People beside a robot read its state from a lit ring on top of its turret. This part is the lens. It also carries the lamp board and a dark centre cap.

Datum: the turret's end face, z outward. The face is shield-shaped, 144 mm wide and 145.5 mm long, with a 124 mm opening. The opening's lip is 4 mm deep, with a groove behind it 1 mm deep and 3 mm high. A 2 mm sponge cord of 126 mm bore lies on the face and is squeezed to 1.3 mm.

The cap's foot, 110 by 112 mm and centred 3 mm toward the narrow side, sits at z = 7.8. Its three 7 mm bosses, on a 64 mm circle (first at the narrow side), reach down to z = 0. The cap is bedded in silicone, so that no splash runs past its foot to the screw holes. The lamp board is 112 mm across with its top at z = -6, and 2.9 mm screws pass through it into those bosses.

The part must come off for service without tools inside the turret. Splashes, 0 to 45 °C. 200 a year.

The lens must pass light and have snaps, posts and a sculpted outside in one piece. At 200 a year a mould does not pay, so it is printed in translucent resin.

The resin is brittle, and that decides the snaps. Four tongues are 0.8 mm thick and about 8 mm long to the barb. Each bends 0.5 mm to pass the lip, over the 7.5 mm that its root's radius leaves. A flat tongue would strain by 1.5 × 0.8 × 0.5 / 7.5² = 1.1%, but these curve with the opening over 20°. That puts their outer face 0.71 mm from the neutral axis instead of 0.4, and strains it by up to 3 × 0.71 × 0.5 / 7.5² = 1.9%. A sharp corner at the root would multiply that strain just where a brittle resin cracks first, so each root has a radius of 0.4 mm, half the tongue's thickness, on both faces. The tongue's two ends lie inward of the neutral axis and are only pressed, so they stay square. Four wider pilots between them centre the lens with 0.2 mm of play, so the tongues only hold.

The rim stands upright for 0.8 mm before it slopes in, since a feather edge would chip. A rebate under it sets the cord's squeeze.

The cap sinks 1.2 mm into the top and leaves a lit band round it. Three 11 mm posts carry the board, with 7.6 mm pockets for the cap's bosses, so the screws clamp board, lens and cap together and stay hidden.

The part in FreeCAD (millimetres):

```python
"""Light ring."""

import math
import FreeCAD as App
import Part
from FreeCAD import Vector

SHIELD = [(0, -1), (0.3, -0.985), (0.58, -0.93), (0.83, -0.83), (0.97, -0.62), (1, -0.35), (0.97, -0.03), (0.9, 0.3), (0.8, 0.6), (0.68, 0.84), (0.48, 0.96), (0.24, 0.99), (0, 1)]

END_FACE = (-81, 213, 56, 262, 72)  # y and z of the wide side, y and z of the narrow side, half width
DOME = [(-64, 67, 5.5, 64), (-53, 59, 9, 55)]  # sections above the end face: y of the wide side, y of the narrow side, z, half width
OPENING = (124, 6)  # in the end face: diameter, thickness of the wall round it, in which the groove leaves a thinner lip
CAP_ROOM = (3.5, 5)  # height inside the cap, at its edge and in its middle
CAP_BARBS, BARB_ANGLE, TONGUE_T, CAP_PLAY, CAP_BARB = 4, 20, 1.2, 0.2, 0.5
UNDERCUT = (1, 3)  # behind each opening's lip, so that the barbs bear on a machined edge: depth and height
CAP_CORD, CAP_REBATE, TOP_CAP_RIM = 2, 1.3, 1.2  # sponge cord under each cap, the height that it is squeezed to, and the top cap's sunk rim
LIGHT_TONGUE_T = 0.8  # the light ring's resin is brittle, so its tongues are thinner than the nylon caps'
LIGHT_LAND = 0.8  # the light ring's rim stands upright so far, and has no feather edge
LIGHT_BOLTS = (3, 64, 90)  # count, circle diameter and the angle of the first
LIGHT_BOSS = (7, 6)

ORIGIN, AXIS = Vector(0, 0, 0), Vector(0, 0, 1)


def polar(radius, angle):
    return radius * math.cos(math.radians(angle)), radius * math.sin(math.radians(angle))


def axial(bolts, z):
    """Places on a bolt circle at z."""
    count, circle, start = bolts
    return [Vector(*polar(circle / 2, start + 360 * k / count), z) for k in range(count)]


def polygon(outline):
    return Part.makePolygon([Vector(x, 0, z) for x, z in outline])


def revolved(outline, angle=360):
    return Part.Face(polygon(outline + outline[:1])).revolve(ORIGIN, AXIS, angle)


def half_section(row):
    y0, y1, z, half = row
    return [Vector(half * x, y0 + (y1 - y0) * (y + 1) / 2, z) for x, y in SHIELD]


def closed_curve(half):
    points = half + [Vector(-p.x, p.y, p.z) for p in half[-2:0:-1]]
    curve = Part.BSplineCurve()
    curve.interpolate(Points=points, PeriodicFlag=True, Parameters=[float(k) for k in range(len(points) + 1)])
    return Part.Wire([curve.toShape()])


def lofted(rows, ruled=False):
    return Part.makeLoft([closed_curve(half_section(row)) for row in rows], True, ruled, False, 8)


def end_row(above=0):
    y0, z0, y1, z1, half = END_FACE
    length = math.hypot(y1 - y0, z1 - z0) / 2
    return -length, length, above, half


def snap_cap(dome, tongue_t=TONGUE_T):
    """A hollow dome on an end face. Four tongues snap behind the housing's lip, and let go when the cap is prised; four pilots between them centre it."""
    r, catch, (edge, middle) = OPENING[0] / 2 - CAP_PLAY, OPENING[1] + 1 - UNDERCUT[1], CAP_ROOM
    root, tip, rebate = edge + 0.8, r + CAP_PLAY + CAP_BARB, (OPENING[0] + 2) / 2 + 1.2 * CAP_CORD
    radius = tongue_t / 2  # of the tongue's root, on both faces; its foot lies just inside the dome, along the ceiling
    slope = math.atan((middle - edge) / (r + 0.7))

    def ceiling(x):
        return x, middle - x * math.tan(slope) + 0.01

    def root_arc(x, side):
        """The root's fillet round a centre at x: its ends on the ceiling and on the tongue, and its edge."""
        z = ceiling(x)[1] - radius / math.cos(slope)
        upper = 90 - math.degrees(slope)
        ends = [(x + u, z + v) for u, v in (polar(radius, a) for a in (upper, (upper + side) / 2, side))]
        return ends[0], ends[2], Part.Arc(*[Vector(u, 0, v) for u, v in ends]).toShape()

    inner_top, inner_low, inner_arc = root_arc(r - tongue_t - radius, 0)
    outer_top, outer_low, outer_arc = root_arc(r + radius, 180)
    start, end = ceiling(r - tongue_t - radius - 0.1), ceiling(r + radius + 0.1)
    foot = polygon([inner_top, start, (start[0], root), (end[0], root), end, outer_top])
    barb = polygon([outer_low, (r, -catch), (tip, -catch - 0.4), (tip, -catch - 0.6), (r - 0.4, -catch - 2.6), (r - tongue_t, -catch - 2.6), inner_low])
    outline = Part.Wire(foot.Edges + [outer_arc] + barb.Edges + [inner_arc])
    tongue = Part.Face(outline).revolve(ORIGIN, AXIS, BARB_ANGLE)
    pilot = revolved([(r - TONGUE_T, root), (r, root), (r, 1 - catch), (r - 0.4, -catch), (r - TONGUE_T, -catch)], 2 * BARB_ANGLE)

    cap = dome.cut(revolved([(0, -1), (rebate, -1), (rebate, CAP_REBATE), (r + 0.7, CAP_REBATE), (r + 0.7, edge), (0, middle)]))
    catches = []
    for k in range(CAP_BARBS):
        angle = 360 * k / CAP_BARBS
        catches.append(tongue.rotated(ORIGIN, AXIS, angle - BARB_ANGLE / 2))
        catches.append(pilot.rotated(ORIGIN, AXIS, angle + 180 / CAP_BARBS - BARB_ANGLE))
    return cap.multiFuse(catches)


def top_cap_foot(play=0):
    """The top cap stands so deep in the light ring."""
    y0, y1, top, half = DOME[1]
    return lofted([(y0 - play, y1 + play, z, half + play) for z in (top - TOP_CAP_RIM, top + play)], ruled=True)


(d, reach), top = LIGHT_BOSS, DOME[1][2]
lens = lofted([end_row(), end_row(LIGHT_LAND)], ruled=True)
lens = lens.fuse(lofted([end_row(LIGHT_LAND)] + DOME))

light = snap_cap(lens, LIGHT_TONGUE_T)
# posts for the board, with pockets for the top cap's bosses
posts = [Part.makeCylinder((d + 4) / 2, reach + top - 1, p) for p in axial(LIGHT_BOLTS, -reach)]
light = light.multiFuse(posts).removeSplitter()
light = light.cut(top_cap_foot(CAP_PLAY))
for p in axial(LIGHT_BOLTS, 0):
    pocket = Part.makeCylinder((d + 0.6) / 2, top + 2 * CAP_PLAY, p - Vector(0, 0, CAP_PLAY))
    hole = Part.makeCylinder(3.2 / 2, reach + 1, p - Vector(0, 0, reach + 1))
    light = light.cut(pocket.fuse(hole))

result = light
Part.show(result)
```
